Patients lie and lean on this for a whole session: the cushion of a tilting bed's back, between a plywood board and a 1 mm upholstery cover.

Board outline, half-widths from the middle at heights above its lower edge:
- 299 mm at 0 and 309; 367 at 359 and 854; 244 at 1,146.
- Corner radii in that order: 49, 61 (hollow), 59, 299, 54.

Needs:
- Carry the trunk, head and arms of a 135 kg patient, 92 kg, lying flat.
- No hard edge where arms hang over the side.
- No more than 60 mm in front of the board, cover included.
- 40 a year.

Flat, 92 kg spread over roughly 0.4 x 0.8 m presses with about 2.8 kPa, so ordinary upholstery foam will do. Shoulder blades and pelvis press harder than that average, so I use most of the room: 52 mm of foam, 53 with the cover.

The front edge is rounded to 31 mm all the way round. Arms then rest on a soft curve, and 21 mm of straight side is left next to the board for the cover to be pulled down on.

The outline repeats the board's, so the two are glued flush and the cover has no step to bridge. A slab routed to shape needs no mould, which suits 40 a year.

The part in FreeCAD (millimetres):

```python
"""Pad foam. x runs across from the middle, y from the front toward the board, z toward the head.
The lower edge lies at z = 61, the face that is glued to the board at y = 163."""

import math
import FreeCAD as App
import Part
from FreeCAD import Vector

X = Vector(1, 0, 0)
Z = Vector(0, 0, 1)


def symmetric(half):
    return [*half, *((-c[0], *c[1:]) for c in reversed(half) if c[0])]


PAD_FRONT, PAD_BACK, PAD_EDGE, VINYL = 110, 178, 32, 1
PAD_FACE = symmetric([(300, 60, 50), (300, 370, 60), (368, 420, 60), (368, 915, 300), (245, 1208, 55)])
PLY_T = 15


def outline(corners, inset=0):
    """The face inside counterclockwise corners (u, v, radius), moved in by inset."""
    points = [Vector(c[0], c[1], 0) for c in corners]
    turns = []
    for k, corner in enumerate(points):
        a = (corner - points[k - 1]).normalize()
        b = (points[(k + 1) % len(points)] - corner).normalize()
        turn = math.atan2(a.cross(b).z, a.dot(b))
        inward, hand = Z.cross(a + b).normalize(), math.copysign(1, turn)
        p = corner + inward * (inset / math.cos(turn / 2))
        r = corners[k][2] - hand * inset
        reach = r * math.tan(abs(turn) / 2)
        turns.append((p - a * reach, p + inward * (hand * r * (1 / math.cos(turn / 2) - 1)), p + b * reach))
    edges = []
    for k, (start, middle, end) in enumerate(turns):
        edges.append(Part.LineSegment(turns[k - 1][2], start).toShape())
        edges.append(Part.Arc(start, middle, end).toShape())
    return Part.Face(Part.Wire(edges))


def pad_body(wall):
    front, back = PAD_FRONT + wall, PAD_BACK - PLY_T
    face = outline(PAD_FACE, inset=wall)
    face.rotate(Vector(0, 0, 0), X, 90)
    face.translate(Vector(0, front, 0))
    body = face.extrude(Vector(0, back - front, 0))
    front_edges = [e for e in body.Edges if e.CenterOfMass.y < front + 0.01]
    return body.makeFillet(PAD_EDGE - wall, front_edges)


foam = pad_body(VINYL)

result = foam
Part.show(result)
```
